- Carries push and pull from a crank pin to a rocking arm, 60 mm between centres, at up to 3 Hz in fresh water.
- Crank end: a pressed-in liner, 17.1 across and 5.0 long, with a flange 20 across and 1 thick at one end. It runs between discs 5.2 apart and 48 across, whose pin lies 13 from their centre. The eye must not reach beyond the discs.
- Arm end: a 3.99 mm pin clamps a bush, 6.9 across, against one face, and a 9 mm washer against the other. The arm's middle plane lies 3.1 from the bush's face of the link.
- Force: 19 N either way in running, 154 N in a jam.
- Both links of a machine must have equal centres. Ten a year.

Because the arm lies beside the link and not in line with it, bending decides more than tension. With 3 mm sheet the offset is 3.1 + 1.5 = 4.6 mm. In a jam, 154 x 4.6 = 710 N mm on a section of 13 x 3 mm gives 36 MPa. Even if the eye's two 2.5 mm walls took it all, they would see 95 MPa, well below the yield of 6061-T6.

The thickness also lets the liner's flange and its far end each stand 1 mm out, so plastic meets the discs and not the link. The eye is 22 mm across: 13 + 11 = 24 mm, level with the discs' rim. Its wall is 2.5 mm and carries 154 / (2 x 2.5 x 3) = 10 MPa.

The outline is laser-cut with small holes, which are then bored and reamed in one set-up; that makes the centres equal. A 13 mm width supports the whole washer. The link is then tumbled.

The model, in build123d:

```python
"""Link. Origin: the middle of the eye; the liner enters from below."""

from build123d import *

LINK_L = 60
LEAD_IN = 0.3
STRIP_T = 3
LINK_W, LINK_END, LINK_CORNER_R = 13, 8, 4
EYE_D, EYE_BORE, EYE_BLEND = 22, 17, 6
PIN_D = 4
FROM_TOP = (Align.CENTER, Align.CENTER, Align.MAX)


def blind_hole(d, depth):
    """A flat-ended hole with its lead-in, at each current location."""
    Cylinder(d / 2, depth, align=FROM_TOP, mode=Mode.SUBTRACT)
    Cone(d / 2, d / 2 + LEAD_IN, LEAD_IN, align=FROM_TOP, mode=Mode.SUBTRACT)


def link_outline():
    with BuildSketch() as outline:
        Circle(EYE_D / 2)
        Rectangle(LINK_L + LINK_END, LINK_W, align=(Align.MIN, Align.CENTER))
        fillet(outline.vertices().group_by(Axis.X)[-1], LINK_CORNER_R)
        fillet(outline.vertices().filter_by_position(Axis.X, 1, EYE_D / 2), EYE_BLEND)
    return outline.sketch


with BuildPart() as link:
    extrude(link_outline(), amount=STRIP_T / 2, both=True)
    with Locations(Plane((0, 0, -STRIP_T / 2), z_dir=(0, 0, -1))):
        blind_hole(EYE_BORE, STRIP_T)
    with Locations(Plane((LINK_L, 0, -STRIP_T / 2), z_dir=(0, 0, -1))):
        blind_hole(PIN_D, STRIP_T)

result = link.part
```
